- Branch on an etcher's vacuum line. Through it the helium behind a wafer is pumped away before the wafer is unclamped.
- Line: stainless steel 304 tube, 28 mm outside and 24 mm inside. The branch leaves it square to its axis, through a drilled hole.
- Valve at the other end: compression fitting for 6 mm tube, which takes in 13 mm of it. The helium hose to the valve has a 4 mm bore.
- The valve weighs 110 g and hangs on this branch alone, its centre of mass about 31 mm beyond the branch's end.
- Vacuum inside, room air outside; the joint to the line must be helium-tight and permanent.
- 30 a year.

A permanent, helium-tight joint to a stainless line means a weld, so the stub is 304 like the line. The fitting asks for 6 mm tube, and a straight piece sawn from stock is all that is needed.

The bore is 4 mm, the same as the helium hose's, so the stub does not throttle the flow. The 1 mm wall that remains can be welded and takes the fitting's ferrule. It also carries the valve: 0.11 kg x 9.81 x 50 mm is 54 N mm, or about 3 MPa at the line's wall.

The length of 22 mm adds up from the line outward:

- 1 mm stands inside the line's bore. The bore is curved, so a square-cut end would otherwise stop short of it at the sides.
- 2 mm pass through the wall.
- 6 mm stay free, which keeps the fitting's nut off the weld.
- 13 mm go into the fitting.

The model, in OpenSCAD:

```openscad
// Dump stub.

$fn = 96;

eps = 0.01;

DUMP_STUB_D = 6;
DUMP_STUB_L = 22;
outer = DUMP_STUB_D;
inner = 4;
length = DUMP_STUB_L;

module ring(outer, inner, z0, z1) {
    difference() {
        translate([0, 0, z0])
            cylinder(d = outer, h = z1 - z0);
        translate([0, 0, z0 - eps])
            cylinder(d = inner, h = z1 - z0 + 2 * eps);
    }
}

ring(outer, inner, 0, length);
```
